All connections of a robot's outer arm meet on this plate, under a window in the arm's cover.

Datum: elbow axis, x along the arm, on the plate's top face.
- Two supports hold it from below, with M3 nuts at (0, ±30) and (36, ±30).
- The cover lies on the plate. Its window spans x = -25 to 84 and y = ±24. It is held by M3 screws from above at (-18, ±30) and (76, ±30), which need threads in your plate.
- To fit within the window: an M32 conduit gland 42 mm across, which must not shift as the elbow turns; a lamp and a push button, M12 x 1, up to 16 mm across; a 15-pin D-sub socket with a 12.5 x 39.2 mm flange; three M8 x 1 air unions, 10 mm across.

Pulls of 50 N on the conduit are normal. It rides on the moving arm. 100 a year.

The gland comes first: only on the elbow axis does it stay in place, so its 32.5 mm hole is at the datum. The rest lines up in front of it: lamp and button at x = 37, 22 mm apart, the socket across the arm at x = 56, and the three unions at x = 74, 14 mm apart. All their flanges stay inside the window.

The plate is 115 x 72 mm. It reaches past the window on every side, and 12 mm along its flanks, where the cover's screws find their threads.

I chose 3 mm 5052 sheet, laser-cut and painted: light on a moving arm, and thick enough for six turns of M3 and three of the fittings' 1 mm threads. Those are enough for small fittings, while the gland, which takes the pull, has its own nut below.

The four screws into the supports are countersunk, since the cover lies flat on top of them.

The part in CadQuery (millimetres):

```python
"""Connector plate. z = 0 is its underside; the brief's datum, its top face, is at z = 3."""

import cadquery as cq

CONDUIT_D = 32
UNION_D = 8
COVER_SCREWS = [(x, y) for x in (-18, 76) for y in (-30, 30)]
USER_PLATE, USER_T = (-27, 88, 36), 3
LAMP_AT, BUTTON_AT, SOCKET_AT, AIR_PORTS = (37, -11), (37, 11), (56, 0), [(74, -14), (74, 0), (74, 14)]
STAND_X = (0, 36)
STAND_TOP_Y = 30
CLEARANCE = {3: 3.4, 4: 4.5, 5: 5.5, 6: 6.6, 8: 9}

STAND_TOPS = [(x, s * STAND_TOP_Y) for x in STAND_X for s in (-1, 1)]
SOCKET_CUT, SOCKET_SCREWS = (11, 27), [(SOCKET_AT[0], s * 16.65) for s in (-1, 1)]  # 15-pin D-sub, shell size A

x0, x1, half_width = USER_PLATE

socket = (
    cq.Workplane("XY")
    .center(*SOCKET_AT)
    .rect(*SOCKET_CUT)
    .extrude(USER_T)
    .edges("|Z")
    .fillet(2)
)

plate = (
    cq.Workplane("XY")
    .center((x0 + x1) / 2, 0)
    .rect(x1 - x0, 2 * half_width)
    .extrude(USER_T)
    .edges("|Z")
    .fillet(10)
    .cut(socket)
    .faces(">Z")
    .workplane(origin=(0, 0, USER_T))
    .pushPoints([(0, 0)])
    .hole(CONDUIT_D + 0.5)
    .pushPoints([LAMP_AT, BUTTON_AT])
    .hole(12)
    .pushPoints(AIR_PORTS)
    .hole(UNION_D)
    .pushPoints(COVER_SCREWS + SOCKET_SCREWS)
    .hole(3)
    .pushPoints(STAND_TOPS)
    .cskHole(CLEARANCE[3], 2 * 1.12 * 3, 90)
)

result = plate
```
